First reduction after the motor in a small servo. The gear turns freely on a fixed 1.5 mm steel pin and rests on a 4 mm pad; take that face as zero.

A brass motor pinion with 10 teeth, module 0.3, tip 3.8 mm, stands 9.0 mm away and reaches from below zero to 1.7 mm. We need 5 to 1 there. On the same side, 9.2 mm away, a 36-tooth wheel, module 0.4, tip 15.3 mm, lies from 1.3 to 3.0 mm, and this gear drives it at 4 to 1. Another gear on the same pin rests on top of this one, turns more slowly, and must be held at 3.3 mm.

It runs at up to 2,920 rpm on 4.8 V and about 4,000 rpm on 6.6 V, the highest supply, with little grease, and carries 0.021 N m at stall. The car gets damp. Yearly need: 100,000.

This is the fastest plastic gear in the train and a lightly loaded one: 0.021 N m at the small pinion is about 12 N. Low friction and steady size count for more than strength, so I choose acetal, which hardly swells in the damp.

The 50-tooth wheel is only 1.0 mm thick, to stay 0.3 mm below the neighbouring wheel. Above it, a 9-tooth pinion rises to 3.0 mm and covers that wheel's full face. A hub 2.6 mm across adds the last 0.3 mm. It holds the gear above clear of the neighbouring wheel, and its small diameter keeps the rubbing torque low.

The bore is 1.54 mm on the 1.5 mm pin, with lead-ins. That leaves about 0.65 mm under the pinion's roots, enough for 12 N. Both toothings and the bore are moulded in one half, so they run true, and three gates feed the flat underside.

The part in CadQuery (millimetres):

```python
"""First gear."""

import cadquery as cq
from math import acos, cos, hypot, pi, radians, sin, sqrt, tan

steep_draft = 5
small_lead_in = 0.15
stages = [
    (0.3, 10, 50, 9.0, 0.5, 3.8, 15.3, 0.09),  # motor to gear 1
    (0.4, 9, 36, 9.2, 0.55, 4.65, 15.3, 0.08),  # gear 1 to gear 2
    (0.5, 9, 27, 9.2, 0.45, 5.8, 14.5, 0.06),  # gear 2 to gear 3
    (0.5, 10, 34, 11.0, 0.25, 6.25, 17.6, 0.05),  # gear 3 to output
]
pressure_angle = 20
tip_clearance = 0.3  # in modules
pin_bore = 1.54
wheel_gap = 0.3
gear1_face = 1.0
gear2_face = 1.7
thrust_hub_d = 2.6  # on top of gear 1
gear1_h = gear1_face + gear2_face + 2 * wheel_gap


def polar(r, angle):
    return (r * cos(angle), r * sin(angle))


def involute(angle):
    return tan(angle) - angle


def wheel_shift(stage):
    """The profile shift with which a wheel meets its pinion at the stage's centre distance."""
    module, pinion, wheel, distance, shift, *_ = stage
    alpha = radians(pressure_angle)
    working = acos(module * (pinion + wheel) / 2 * cos(alpha) / distance)
    return (involute(working) - involute(alpha)) * (pinion + wheel) / (2 * tan(alpha)) - shift


def pinion_tip(stage):
    return stage[5] / 2


def wheel_tip(stage):
    return stage[6] / 2


def toothing(stage, teeth, shift, tip, mate_tip, z, first_tooth):
    """An involute outline at height z, each root one full round between its flanks; first_tooth is the angle of one tooth."""
    module, _, _, distance, *_, backlash = stage
    alpha, pitch = radians(pressure_angle), 2 * pi / teeth
    base, root = module * teeth / 2 * cos(alpha), distance - mate_tip - tip_clearance * module
    thickness = module * (pi / 2 + 2 * shift * tan(alpha)) - backlash / 2

    def half_angle(r):
        return thickness / (module * teeth) + involute(alpha) - involute(acos(min(1, base / r)))

    root_r = 0
    for _ in range(10):
        root_r = base * (pitch / 2 - half_angle(root + root_r))
    start = hypot(base, sqrt(max((root + root_r) ** 2 - base ** 2, root_r ** 2)) - root_r)
    flank = [(r, half_angle(r)) for r in (start + (tip - start) * (k / 4) ** 1.5 for k in range(5))]
    foot_half = flank[0][1]
    outline = cq.Workplane("XY", origin=(0, 0, z)).moveTo(*polar(start, radians(first_tooth) - foot_half))
    for k in range(teeth):
        a = radians(first_tooth) + k * pitch
        outline = (
            outline
            .spline([polar(r, a - half) for r, half in flank[1:]], includeCurrent=True)
            .threePointArc(polar(tip, a), polar(tip, a + flank[-1][1]))
            .spline([polar(r, a + half) for r, half in flank[-2::-1]], includeCurrent=True)
            .threePointArc(polar(root, a + pitch / 2), polar(start, a + pitch - foot_half))
        )
    return outline.close()


def pinion_teeth(stage, z, toward):
    """A stage's pinion, with a tooth toward its wheel."""
    _, teeth, _, _, shift, *_ = stage
    return toothing(stage, teeth, shift, pinion_tip(stage), wheel_tip(stage), z, toward)


def wheel_teeth(stage, z, toward):
    """A stage's wheel, with a gap toward its pinion."""
    _, _, teeth, *_ = stage
    return toothing(stage, teeth, wheel_shift(stage), wheel_tip(stage), pinion_tip(stage), z, toward + 180 / teeth)


def pin_hole(z0, z1):
    """A gear's running bore, led in from both ends."""
    r, lead = pin_bore / 2, small_lead_in
    return (
        cq.Workplane("XZ")
        .polyline([(0, z0), (r + lead, z0), (r, z0 + lead), (r, z1 - lead), (r + lead, z1), (0, z1)])
        .close()
        .revolve(360, (0, 0), (0, 1))
    )


wheel = wheel_teeth(stages[0], 0, 180).extrude(gear1_face)
pinion = pinion_teeth(stages[1], gear1_face, 180).extrude(wheel_gap + gear2_face)
thrust_hub = (
    cq.Workplane("XY", origin=(0, 0, gear1_h - wheel_gap))
    .circle(thrust_hub_d / 2)
    .extrude(wheel_gap, taper=steep_draft)
)

result = wheel.union(pinion).union(thrust_hub).cut(pin_hole(0, gear1_h))
```
